At its shoulder end, the upper arm of a camera robot needs a solid core that passes the gearbox's torque into two side plates. Datum: shoulder axis, x along the arm, z from the inner plate's face outwards.

- The side plates are 44.45 mm apart, rounded to 60 mm radius at the root. M5 screws enter from both sides, 47 mm along each edge and 8.5 mm inside it, and from outside also on a 100 mm circle, eight from 22.5°.
- Gearbox side: a 32 mm pilot, eight M10 × 60 screws on a 68 mm circle from 0°, and a 6 mm dowel 41 mm out at 22.5°. The screws' heads bear at z = 37 to 38.
- A 16 mm stop pin at (74, 0) projects inwards; its push acts 13 mm below z = 0. A 5 mm gauge pin passes at (71.8, 17.9). A drilling jig holds the block by a 3 mm pin in each edge, 47 mm along and midway between the plates, in holes 6 mm deep.
- Edge bars start at x = 58.7. Beyond that, stay between y = −24 and 40.
- Drive torque 140 N m, plus 94 N m of arm weight at the stop. A run-in at full speed adds 23 J, taken by a polyurethane buffer of 60 Shore D, 50 mm long and 16 × 12.7 mm in section. 100 a year.

The stop is the hardest load: (140 + 94) / 0.074 = 3160 N, sideways on an overhung pin. So the block fills the full 44.45 mm between the plates, and the pin's bore goes right through. With 31 mm of pin engaged, the pressure at the bore's mouth is about 41 MPa, which 6061-T6 bears well. A run-in is harder. With a modulus of roughly 150 MPa the buffer's stiffness is 610 N/mm, so the push peaks near 3160 + √(3160² + 2 × 610 × 23 000) = 9300 N. That makes about 120 MPa at the mouth, still under half the alloy's yield of 276 MPa.

The body follows the 60 mm root and stops at x = 58.2, just before the edge bars. Only a lug goes on between them, to x = 87.5. It leaves 5.5 mm of wall beside the pin and widens to y = 28 to take the gauge hole too. Its roots are blended with 10 mm radii.

It is milled from plate, since the bore, pin hole and dowel hole must be true to each other. The pilot bore is 32 mm H7, the pin and dowel holes are reamed slightly tight. Counterbores 7 mm deep set the M10 heads at z = 37.45. M5 threads are 10.5 mm deep. Anodised.

The model, in FreeCAD:

```python
"""Upper arm root block."""

import math
import FreeCAD as App
import Part
from FreeCAD import Vector

LEAD_IN = 0.5
GRIP = 0.02
ZERO_PIN_D = 5
UPPER_LENGTH = 795
BIG_OUTPUT_CIRCLE = 68
BIG_OUTPUT_BORE = 32
SMALL_FLANGE_D = 93
BIG_DOWEL_R = 41
SHOULDER_STOP_R = 74
STOP_PIN_D = 16
PIN_WALL = 5.5
UPPER_ROOT_R, UPPER_TIP_R, UPPER_GAP = 60, SMALL_FLANGE_D / 2, 44.45
UPPER_STATIONS = [47 + 96 * k for k in range(8)]
UPPER_SCREW_IN = 8.5
UPPER_RAIL_FROM = 58
ROOT_CIRCLE = 100
ZERO_ANGLE = 14  # from the arm's axis to its gauge hole, which meets one in the gearbox's bracket when the arm is upright
THREAD_PITCH = {2.5: 0.45, 3: 0.5, 4: 0.7, 5: 0.8, 6: 1, 8: 1.25, 10: 1.5, 16: 1.5, 22: 1.5, 25: 1.5}
TAP_DRILL = {2.5: 2.05, 3: 2.5, 4: 3.3, 5: 4.2, 6: 5, 8: 6.8, 10: 8.5}
CLEARANCE = {2.5: 2.9, 3: 3.4, 4: 4.5, 5: 5.5, 6: 6.6, 8: 9, 10: 11}
COUNTERBORE = {3: (6, 3.5), 4: (8, 4.5), 5: (9.5, 5.5), 6: (11, 6.5), 8: (13.5, 8.5), 10: (17.5, 7)}
UP = (0, 0, 1)
DOWN = (0, 0, -1)
BOTH = (-1, 1)


def polar(r, degrees):
    return r * math.cos(math.radians(degrees)), r * math.sin(math.radians(degrees))


def ring(d, count, z, start=None):
    """Points on a bolt circle, half a step off the x axis unless a start angle is given."""
    start = 180 / count if start is None else start
    return [(*polar(d / 2, start + 360 * k / count), z) for k in range(count)]


def drilled(places, along, d, depth, blind=False, tap=0, thread=0, counterbore=(0, 0), countersink=0):
    """Cutters for like holes: their mouths, their direction, and the diameter and depth that are drilled."""
    r = d / 2
    mouth = tap / 2 or r
    side = [(mouth, 0)]
    if counterbore[0]:
        side = [(counterbore[0] / 2, 0), (counterbore[0] / 2, counterbore[1]), (mouth, counterbore[1])]
    if countersink:
        side = [(countersink / 2, 0), (mouth, countersink / 2 - mouth)]
    if tap and blind:
        side += [(mouth, thread), (r, thread)]
    side.append((r if blind else mouth, depth))
    point = r / math.tan(math.radians(59)) if blind else 0
    outline = Part.makePolygon([Vector(x, 0, z) for x, z in [(0, 0), *side, (0, depth + point), (0, 0)]])
    cutter = Part.Face(outline).revolve(Vector(0, 0, 0), Vector(0, 0, 1), 360)
    turn = App.Rotation(Vector(0, 0, 1), Vector(*along))
    return [cutter.transformed(App.Placement(Vector(*p), turn).toMatrix()) for p in places]


def tapped(m, places, along, thread):
    return drilled(places, along, TAP_DRILL[m], thread + math.ceil(6 * THREAD_PITCH[m]) / 2, blind=True, tap=m, thread=thread)


def counterbored(m, places, along, depth):
    return drilled(places, along, CLEARANCE[m], depth, counterbore=COUNTERBORE[m])


def fitted(d, places, along, depth, blind=False):
    """Reamed or bored to H7, with a lead-in."""
    return drilled(places, along, d, depth, blind=blind, countersink=d + 2 * LEAD_IN)


def gauge_hole(d, places, along, depth):
    """Reamed for the pin that sets an axis to zero."""
    return drilled(places, along, d, depth)


# The link's outline: two circles on the x axis and their tangents
UPPER_ANGLE = math.asin((UPPER_ROOT_R - UPPER_TIP_R) / UPPER_LENGTH)


def point(along, inset, side):
    """So far along an edge from where it leaves the root circle, and so far inside it."""
    r = UPPER_ROOT_R - inset
    x = along * math.cos(UPPER_ANGLE) + r * math.sin(UPPER_ANGLE)
    y = r * math.cos(UPPER_ANGLE) - along * math.sin(UPPER_ANGLE)
    return x, side * y


def inward(side):
    """Square to an edge."""
    return (*polar(-1, side * (90 - math.degrees(UPPER_ANGLE))), 0)


def outline(end):
    """Round at the root, and cut off square to the axis at end."""
    a, b, c, d = [Vector(*point(run, 0, side), 0) for run, side in [(end, 1), (0, 1), (0, -1), (end, -1)]]
    return Part.Wire([
        Part.LineSegment(a, b).toShape(),
        Part.Arc(b, Vector(-UPPER_ROOT_R, 0, 0), c).toShape(),
        Part.LineSegment(c, d).toShape(),
        Part.LineSegment(d, a).toShape(),
    ])


HUB_SCREWS = ring(BIG_OUTPUT_CIRCLE, 8, UPPER_GAP, 0)
SHOULDER_DOWEL = polar(BIG_DOWEL_R, 22.5)


def root_screws(z):
    return [(*point(UPPER_STATIONS[0], UPPER_SCREW_IN, side), z) for side in BOTH]


SHOULDER_ZERO = polar(SHOULDER_STOP_R, ZERO_ANGLE)
upper_root_holes = [
    fitted(BIG_OUTPUT_BORE, [(0, 0, 0)], UP, UPPER_GAP),
    counterbored(10, HUB_SCREWS, DOWN, UPPER_GAP),
    fitted(STOP_PIN_D - GRIP, [(SHOULDER_STOP_R, 0, 0)], UP, UPPER_GAP),
    fitted(6 - GRIP, [(*SHOULDER_DOWEL, 0)], UP, 10, blind=True),
    gauge_hole(ZERO_PIN_D, [(*SHOULDER_ZERO, 0)], UP, UPPER_GAP),
    tapped(5, root_screws(0), UP, 10.5),
    tapped(5, root_screws(UPPER_GAP) + ring(ROOT_CIRCLE, 8, UPPER_GAP), DOWN, 10.5),
    *[drilled([(*point(UPPER_STATIONS[0], 0, side), UPPER_GAP / 2)], inward(side), 3, 6, blind=True) for side in BOTH],
]

nose = STOP_PIN_D / 2 + PIN_WALL
root = Part.Face(outline(UPPER_RAIL_FROM - 0.8)).extrude(Vector(0, 0, UPPER_GAP))

# holds the stop pin and the gauge hole
boss = Part.makeBox(SHOULDER_STOP_R + nose, nose + SHOULDER_ZERO[1] + 2 * ZERO_PIN_D, UPPER_GAP, Vector(0, -nose, 0))
boss = boss.makeFillet(12, [e for e in boss.Edges if e.BoundBox.ZLength > 1 and e.CenterOfMass.x > SHOULDER_STOP_R])

root = root.fuse(boss).removeSplitter()
corners = [
    e for e in root.Edges
    if e.BoundBox.ZLength > 1 and abs(e.CenterOfMass.y) < UPPER_ROOT_R / 2 and 0 < e.CenterOfMass.x < SHOULDER_STOP_R - 1
]
root = root.makeFillet(10, corners)

for holes in upper_root_holes:
    root = root.cut(holes)

result = root
Part.show(result)
```
